Weather shell for a drone's frame; its floor carries 17 kg of packs on a 2 mm aluminium plate, 320 mm along x and 294 across, which reaches over the leg fittings below. Datum: centre axis at ground; x forward.

- Below: fittings at height 725. Metal feet, 9.9 mm, pass the floor at x ±105 and ±147, y ±134.4.
- Floor fittings: M12 at (±100, ±205) and (-228, 30); M6 at (0, ±200), (±190, 0) and (±190, 90).
- Sides: eight 48 mm barrels leave radially at height 801, every 45° from 22.5°. Seal to each inside radius 392, where a nut starts. A 7 mm pin head enters each from above at radius 372.
- Top: a 420 mm plate drops in. The lid's gasket lies at height 912, radii 221.6 to 227. Four latches, every 90° from 22.5°, take M3 screws 16 and 32 mm from radius 229 down a slope 36° from upright.
- A mast's band screws on round the 157.5° barrel, radius 357.

Damp outdoor air. 30 a year.

It's a large, hollow, lightly loaded shape, needed 30 times a year, so I rotomould it in PA6 as one closed piece with a 3 mm wall. The mould parts through the barrels' axes, which lets all eight stubs release. They taper from about 71 to 57 mm and blend into the body with a 24 mm radius.

Nylon grows by up to 0.8% in damp air. At radius 386, where I end the stubs, that is 3.1 mm. Each end has a 50 mm hole, 1 mm clear of the barrel all round, and a face for a rubber wiper that slides. The wiper is 2 mm thick, so in damp air it reaches radius 391.1, 0.9 mm short of the nut. On stubs that ended at 388 it would reach 393.1, 1.1 mm into the nut, and rub on its thread.

The top is routed open to 426 mm, which passes the 420 mm plate with 3 mm to spare. A rim stands 10 mm above the gasket's seat to centre the lid, notched at each latch. Holes are drilled in a jig: 12 mm for the feet, and 11 mm over each pin, so its head passes. The outer feet stand at radius 199, where damp air moves the floor 1.6 mm, and a 10 mm hole would leave them 0.05 mm of play a side. A 12 mm hole leaves 1.05 mm, and I drill the feet's holes 0.4% nearer the centre, at x ±104.6 and ±146.4, y ±133.8, so the outer ones are 0.8 mm too far in when dry and 0.8 mm too far out when damp. The gap on one side of such a foot thus opens from 0.25 to 1.85 mm, so I fill it with butyl sealant, which never sets and follows the floor.

The model, in build123d:

```python
"""Body."""

import functools
import math
from build123d import *

ARM_Z = 801
ARM_COUNT = 8
ARM_ANGLES = [360 / ARM_COUNT * (k + 0.5) for k in range(ARM_COUNT)]
CLEAR = {3: 3.4, 4: 4.5, 5: 5.5}
TAPPING_PILOT = 2.3
BODY_WALL, BODY_R, FOOT_R, FOOT_ROUND = 3, 279, 271, 22
FLOOR_Z, CREASE_Z, SEAM_Z, SEAM_R, CREASE_ROUND = 725, 846, 912, 229, 12
SHOULDER = 36  # slope of the shoulder and the lid's skirt, from upright
RIM_R, RIM_H, RIM_PLAY, HATCH_R = 221.5, 10, 1.5, 213  # the rim rises inside the lid's skirt and centres it
RIM_NOTCH_W, RIM_NOTCH_H = 24, 3.5  # at each latch, for the tails of the keeper's rivets
STUB_ROOT, STUB_END, STUB_ROOT_D, STUB_END_D, STUB_BLEND = 250, 386, 75, 57.26, 24  # in damp air the wiper on each end stops 0.9 mm short of the nut
STUB_HOLE, STUB_END_WALL = 50, 1.4 * BODY_WALL
LID_WALL = 2.75
LATCH_ANGLES = ARM_ANGLES[::2]
LATCH_SCREWS = (-16, -32)
WHIPS = [(0, -200), (0, 200)]
LINK_X = 190
LINK_Y = 90
LINKS = [(way * LINK_X, y) for y in (0, LINK_Y) for way in (-1, 1)]
CAMERA_GLAND, MAST_GLAND, SWITCH_AT, VENT_AT, STATIC_AT = (100, -205), (-228, 30), (-100, -205), (-100, 205), (100, 205)  # in the floor
PILLAR_HOLE, PILLAR_HOLE_IN = 12, 0.996  # drilled 0.4% nearer the centre, as damp air moves the floor out by up to 0.8%
PIN_HOLE = 11
PIN_HOLE_R = 371
SKID_Y = 405
SLEEVE_D = 40
SKID_Z = SLEEVE_D / 2
LEG_X = 126
SPLAY = 21
LEG_BOLTS = 42


def leg_y(z):
    """How far a leg's axis stands from the middle at that height."""
    return SKID_Y - (z - SKID_Z) * math.tan(math.radians(SPLAY))


LEG_BOLT_SPOTS = [(i * LEG_X + j * LEG_BOLTS / 2, k * leg_y(FLOOR_Z)) for i in (-1, 1) for j in (-1, 1) for k in (-1, 1)]
MAST_ARM = 3
MAST_R = 357
MAST_BAND_T, MAST_BOND, MAST_SCREW_ANGLES = 2, 0.15, (-60, -35, 35, 60)
UP, DOWN = (Align.CENTER, Align.CENTER, Align.MIN), (Align.CENTER, Align.CENTER, Align.MAX)
CUT = Mode.SUBTRACT
ALONG_X = Rot(0, 90, 0)


def outline(rows, plane=Plane.XY):
    """A polygon through rows of (a, b, corner radius)."""
    with BuildSketch(plane) as sketch:
        Polygon(*[row[:2] for row in rows], align=None)
        for a, b, radius in (row for row in rows if any(row[2:])):
            fillet(sketch.vertices().sort_by_distance((a, b, 0))[0], radius)
    return sketch.sketch


def on_shoulder(angle):
    """A latch's frame on the seam: x round the body, y up the shoulder, z off it."""
    return Rot(0, 0, angle) * Pos(SEAM_R, 0, SEAM_Z) * Rot(0, 0, 90) * Rot(90 - SHOULDER, 0, 0)


def shoulder_r(z, wall=0):
    return SEAM_R - (z - SEAM_Z) * math.tan(math.radians(SHOULDER)) - wall / math.cos(math.radians(SHOULDER))


def stub_r(radius):
    return (STUB_END_D + (STUB_ROOT_D - STUB_END_D) * (STUB_END - radius) / (STUB_END - STUB_ROOT)) / 2


ARMS = [Rot(0, 0, angle) * Pos(0, 0, ARM_Z) for angle in ARM_ANGLES]
STUB_SLOPE = math.degrees(math.atan(stub_r(0) - stub_r(1)))
MAST = ARMS[MAST_ARM] * Pos(MAST_R, 0, 0)
MAST_SCREWS = [Rot(angle, 0, 0) * Pos(0, 0, stub_r(MAST_R) + MAST_BOND + MAST_BAND_T) * Rot(0, STUB_SLOPE, 0) for angle in MAST_SCREW_ANGLES]
FLOOR_FITTINGS, ANTENNAS = [CAMERA_GLAND, MAST_GLAND, SWITCH_AT, VENT_AT, STATIC_AT], WHIPS + LINKS
FLOOR_HOLES = [*[((x * PILLAR_HOLE_IN, y * PILLAR_HOLE_IN), PILLAR_HOLE) for x, y in LEG_BOLT_SPOTS], *[(p, 6.5) for p in ANTENNAS], *[(p, 12.5) for p in FLOOR_FITTINGS]]


@functools.cache
def body_form(wall):
    """The closed moulding: its outside, or with a wall its inside."""
    step = wall * math.tan(math.radians(45 - SHOULDER / 2))
    drop, inset, top = wall * math.tan(math.radians(SHOULDER / 2)), LID_WALL + RIM_PLAY, SEAM_Z + RIM_H - wall
    crease_z, knee_z = CREASE_Z - drop, SEAM_Z + (shoulder_r(SEAM_Z, inset) - RIM_R + 0.2) / math.tan(math.radians(SHOULDER)) - drop
    with BuildPart() as form:
        revolve(outline([(0, FLOOR_Z + wall), (FOOT_R - wall, FLOOR_Z + wall, FOOT_ROUND - wall), (BODY_R - wall, ARM_Z, 300 - wall),
                         (shoulder_r(crease_z, wall), crease_z, CREASE_ROUND - wall), (SEAM_R - step, SEAM_Z - wall), (RIM_R - wall, SEAM_Z - wall, wall),
                         (shoulder_r(knee_z, inset + wall), knee_z), (shoulder_r(top, inset + wall), top), (0, top)], Plane.XZ), axis=Axis.Z)
        end = STUB_END - STUB_END_WALL * wall / BODY_WALL
        with Locations(*[arm * Pos(STUB_ROOT, 0, 0) * ALONG_X for arm in ARMS]):
            Cone(stub_r(STUB_ROOT) - wall, stub_r(end) - wall, end - STUB_ROOT, align=UP)
        fillet(form.edges().filter_by(GeomType.BSPLINE), STUB_BLEND + wall)
    return form.part


with BuildPart() as body:
    add(body_form(0))
    add(body_form(BODY_WALL), mode=CUT)
    with Locations((0, 0, CREASE_Z)):
        Cylinder(HATCH_R, 100, align=UP, mode=CUT)
    with Locations(*[Rot(0, 0, angle) * Pos(HATCH_R, 0, SEAM_Z + RIM_H) for angle in LATCH_ANGLES]):
        Box(2 * (RIM_R - HATCH_R), RIM_NOTCH_W, 2 * RIM_NOTCH_H, mode=CUT)
    with Locations(*[arm * Pos(STUB_END, 0, 0) * ALONG_X for arm in ARMS]):
        Cylinder(STUB_HOLE / 2, 12, mode=CUT)
    with Locations(*[arm * Pos(PIN_HOLE_R, 0, stub_r(PIN_HOLE_R)) for arm in ARMS]):
        Cylinder(PIN_HOLE / 2, 14, mode=CUT)
    with Locations(*[on_shoulder(angle) * Pos(0, y, 0) for angle in LATCH_ANGLES for y in LATCH_SCREWS]):
        Cylinder(CLEAR[3] / 2, 10, mode=CUT)
    with Locations(*[MAST * frame for frame in MAST_SCREWS]):
        Cylinder(TAPPING_PILOT / 2, 10, align=DOWN, mode=CUT)
    for d in sorted({d for _, d in FLOOR_HOLES}):
        with Locations(*[(*p, FLOOR_Z) for p, size in FLOOR_HOLES if size == d]):
            Cylinder(d / 2, 10, mode=CUT)

result = body.part
```
